Roof and both sides of a delivery robot's cabinet need a clean white skin.

From the cabinet's middle and the ground:
- It joins a formed front frame whose rim lies 198 ahead, and a removable rear cover whose rim lies 198 behind. Both are 600 wide and 1,090 high at the top, with corners of 60 radius.
- Bumper tubes leave the cabinet sideways, up to 370 high.
- A screen stands over the roof on four spacers, 10 mm across and 3 long, on 84 x 32, centred 14 ahead of the middle. They stand on a steel pedestal under the roof, whose top is at 1,087. The skin must not carry it. The screen's cables need a 20 mm hole 94 ahead.
- Beams under the roof reach 1,086 and take parcels of 5 kg.
- The doors' lower seam, at 437, should carry on round the sides.
- It slides on from the front. 300 a year.

The skin curves in one direction only, so it needs no mould. I cut it flat from 3 mm ABS and bend it hot over a form, with 60 mm outside corners to match both rims. Roof and sides in one piece leave no joint between them where a spilt drink could get in.

It is 395 wide from front to back. That leaves 0.15 at the front frame for a glue line, and 0.5 at the rear cover, which must come off. The sides end at 398, which is 28 above the bumper tubes.

The four screen holes are 12 mm round 10 mm spacers, so that the stand bears on metal and the skin can move with heat. The spacers alone don't make that sure: they are only as long as the sheet is thick, and a sheet 5% over its 3 mm stands 0.15 above them and would be clamped between stand and pedestal. So I ask the stand's designer for an M5 washer on top of each spacer, 10 across and 1 thick. It leaves 0.85 over such a sheet, and lifts the screen by 1. The stand's M5 x 12 screws still reach through their nuts: stand, washer, spacer, pedestal and nut add up to 11.3. The roof is drawn 1 mm over the beams and right on the pedestal, which holds up its middle. Without the pedestal, the sheet would sag by its own weight over the 480 mm between its bends: 0.8 mm if the bends hold its ends stiffly, and 4 mm if they don't (at 2,300 MPa). Away from the pedestal it sags less than that, but toward the rear edge it may still rest on the beams even without a parcel, which does no harm.

The side lines are engraved while the sheet is flat, 1 wide and 0.3 deep: one at 437, and one for looks at the foot of the roof's bend.

CAD program (CadQuery, mm):

```python
"""Hood. Each side has a seam level with the doors' lower edge, and one at the foot of the roof's corner; they are engraved"""

import cadquery as cq

SKIN, COVER_GAP, GLUE_LINE = 3, 0.5, 0.15
CABINET_X = 300
CABINET_Y = 220
ROOF_Z = 1090
CABINET_CORNER = 60
BEZEL_DEPTH = 22
HOOD_BOTTOM = 398
SIDE_SEAM_W, SIDE_SEAM_DEPTH = 1, 0.3
SEAMS = (437, 680, 887, 1069)
SIDE_SEAM_ZS = (SEAMS[0], ROOF_Z - CABINET_CORNER - SIDE_SEAM_W)
STAND_SPACER_D = 10
SCREEN_LEAD_Y = -94
BOTH = (-1, 1)

PEDESTAL_Y = -14


def hood_skin():
    """Roof and sides in one piece."""
    outer, inner = CABINET_CORNER, CABINET_CORNER - SKIN
    flat_x, flat_z = CABINET_X - CABINET_CORNER, ROOF_Z - CABINET_CORNER
    skin = (
        cq.Workplane("XZ")
        .workplane(offset=CABINET_Y - BEZEL_DEPTH - GLUE_LINE)
        .moveTo(CABINET_X, HOOD_BOTTOM)
        .vLineTo(flat_z)
        .tangentArcPoint((-outer, outer))
        .hLineTo(-flat_x)
        .tangentArcPoint((-outer, -outer))
        .vLineTo(HOOD_BOTTOM)
        .hLine(SKIN)
        .vLineTo(flat_z)
        .tangentArcPoint((inner, inner))
        .hLineTo(flat_x)
        .tangentArcPoint((inner, -inner))
        .vLineTo(HOOD_BOTTOM)
        .close()
        .extrude(-(2 * (CABINET_Y - BEZEL_DEPTH) - GLUE_LINE - COVER_GAP))
    )
    roof = cq.Workplane("XY", origin=(0, 0, ROOF_Z))
    stand_holes = (
        roof.center(0, PEDESTAL_Y)
        .rarray(84, 32, 2, 2)
        .circle((STAND_SPACER_D + 2) / 2)
        .extrude(-2 * SKIN)
    )
    lead_hole = (
        cq.Workplane("XY", origin=(0, SCREEN_LEAD_Y, ROOF_Z))
        .circle(20 / 2)
        .extrude(-2 * SKIN)
    )
    return skin.cut(stand_holes).cut(lead_hole)


side_seams = (
    cq.Workplane("XZ")
    .pushPoints([(side * CABINET_X, z) for side in BOTH for z in SIDE_SEAM_ZS])
    .rect(2 * SIDE_SEAM_DEPTH, SIDE_SEAM_W)
    .extrude(CABINET_Y, both=True)
)

result = hood_skin().cut(side_seams)
```
